The wearer of a walking exoskeleton leans back against a flat 3 mm metal plate, and this pad goes between the two. Take the plate's centre line and its lower bend as datum. The plate is 124 mm wide up to 97 mm above the bend, then widens on a slant to 312 mm at 161 mm, and ends at 197 mm. Two windows go through it, 16 to 46 mm either side of the centre line and 28 to 124 mm above the bend. Shoulder straps pass through slots that begin 96 mm either side of the centre line, near the top. Two M6 screws with 18 mm washers stand on the plate's front, 12 and 165 mm above the bend, their heads 4.9 mm proud; both must stay in reach of a key. It is used indoors, against clothing, and ten are needed a year.

Screw heads set the thickness. They stand 4.9 mm off the plate, so 20 mm of foam leaves 15 mm over the upper one before the wearer's back could feel it. I use closed-cell EVA, which doesn't soak up sweat, cut flat from sheet and glued on. The plate's windows take a quarter of the glue's area, and below them it has a strip only 2 mm high. That edge is the weak spot: press it down well, and look there first for lifting.

The outline follows the plate in a T: 106 mm wide below and 176 mm above, where the shoulder blades rest. Its sides stay 8 mm short of the strap slots, so the webbing runs free. It starts 26 mm above the bend, 5 mm clear of the lower washer, and ends 4 mm below the plate's top edge.

A 20 mm hole clears the upper washer by 1 mm all round, so the plate comes off without peeling the pad. Corners have a 15 mm radius, as sharp foam corners lift first.

The model, in build123d:

```python
"""Back pad, drawn lying flat: X across from the plate's centre line, Y up from its bend, Z forward from its front face."""

from build123d import *

BACK_TOP = 487
BACK_BEND_Z = 290
BACK_SCREW_Z, BACK_PAD_T = (180, 302, 455), 20  # heights above the wearer's hip axes, like the two before; the pad's hole is for the last screw, and the first sits below the bend


def discs(plane, d, spots=((0, 0),)):
    with BuildSketch(plane) as s:
        with Locations(*spots):
            Circle(d / 2)
    return s.sketch


def outline(plane, points, r=0):
    if sum(a[0] * b[1] - a[1] * b[0] for a, b in zip(points, [*points[1:], points[0]])) < 0:
        points = points[::-1]
    with BuildSketch(plane) as s:
        Polygon(*points, align=None)
        if r:
            fillet(s.vertices(), r)
    return s.sketch


BACK_UP = BACK_TOP - BACK_BEND_Z

half = [(53, 26), (53, BACK_UP - 98), (88, BACK_UP - 74), (88, BACK_UP - 4)]
with BuildPart() as p:
    extrude(outline(Plane.XY, half + [(-x, y) for x, y in half[::-1]], 15), BACK_PAD_T)
    extrude(discs(Plane.XY, 20, [(0, BACK_SCREW_Z[-1] - BACK_BEND_Z)]), BACK_PAD_T, mode=Mode.SUBTRACT)

result = p.part
```
